A wearable seat's foot follows the wearer's shoe by a band that passes behind the heel. The band is riveted to an arch over the shoe, whose outer faces are 100 mm apart; from the axis of its two 4 mm rivets, a ball joint's flat face lies 80 mm to the rear, on the centreline. The joint is held by an M5 screw from inside, through a spring-steel strip 16 mm wide, 1 mm thick and 80 mm long that lies against the band. The leg pulls on the joint with up to 40 N in walking. Shoes are up to 85 mm wide, and nothing may chafe them. 200 a year.

The band must be smooth against a shoe, keep its curve and give a little when kicked. ABS sheet of 2 mm does that. It is cut flat, drilled, and bent hot over a form, which is all the tooling that 200 a year need.

The shape is a U, 100 mm wide inside so that it fits over the arch, with its outer face 80 mm behind the rivets. Two bends of 38 mm radius follow a heel and leave 24 mm of flat for the ball joint.

It is 19 mm wide, 1.5 mm more than the steel strip at each edge. That alone doesn't cover the strip, which lies on the shoe's side: its edges stand 1 mm proud there, and the screw's button head 3.75 mm, where they would chafe the heel. So a pad of firm closed-cell foam, 6 mm thick, 19 mm wide and 90 mm long, is glued on over the strip. An 11 mm hole leaves room for the screw's head, which lies 3.25 mm below the pad's face. If the heel presses on the 24 mm flat with 40 N, the pad's 360 mm² there bear 0.11 MPa. The foam must give by no more than a quarter under that, or 1.5 mm, which leaves 1.75 mm over the head. A 4 mm pad would leave 0.25 mm, and a round heel would touch the screw. The pad is a piece of its own, cut from sheet and glued on once the strip is screwed down, so the model shows the band alone. The strip takes the bending at the 5.3 mm screw hole. Where it ends, about 12 mm in from each side, the band alone carries 20 N x 12.5 mm, or some 20 MPa, about half of what ABS stands. The ends are rounded, and each rivet hole has 7 mm of material round it.

The part in CadQuery (millimetres):

```python
"""Heel band. The origin is at one end, on the inner face and at mid-width. X runs to the rear, with the rivets' axis at x = 9.5;
Y runs across the width; Z points outward, and the other side's inner face is at z = -100.
The foam pad, which is glued on over the steel strip, is a piece of its own and isn't drawn here.
The lines on a vest, its pouches and its straps belong to other pieces and don't shape the band."""

import cadquery as cq

ANKLE_BALL_THREAD = 5
BAND_T, BAND_W, STIRRUP_HALF, HEEL_REACH, BAND_R = 2, 19, 48, 80, 38  # for a work shoe
RIVET = 4
HEEL_HALF = STIRRUP_HALF + BAND_T

rear = BAND_W / 2 + HEEL_REACH  # the outer face at the heel
bend_x = rear - BAND_T - BAND_R
far = -2 * HEEL_HALF

band = (
    cq.Workplane("XZ")
    .moveTo(0, BAND_T)
    .lineTo(bend_x, BAND_T)
    .tangentArcPoint((rear, -BAND_R), relative=False)
    .lineTo(rear, far + BAND_R)
    .tangentArcPoint((bend_x, far - BAND_T), relative=False)
    .lineTo(0, far - BAND_T)
    .lineTo(0, far)
    .lineTo(bend_x, far)
    .tangentArcPoint((rear - BAND_T, far + BAND_R), relative=False)
    .lineTo(rear - BAND_T, -BAND_R)
    .tangentArcPoint((bend_x, 0), relative=False)
    .lineTo(0, 0)
    .close()
    .extrude(BAND_W / 2, both=True)
    .edges("|Z and <X")
    .fillet(BAND_W / 2 - 0.5)
)

rivet_holes = (
    cq.Workplane("XY", origin=(BAND_W / 2, 0, -HEEL_HALF))
    .circle((RIVET + 0.1) / 2)
    .extrude(HEEL_HALF + 2 * BAND_T, both=True)
)
heel_hole = (
    cq.Workplane("YZ", origin=(bend_x, 0, -HEEL_HALF))
    .circle((ANKLE_BALL_THREAD + 0.3) / 2)
    .extrude(BAND_R + 2 * BAND_T)
)

result = band.cut(rivet_holes).cut(heel_hole)
```
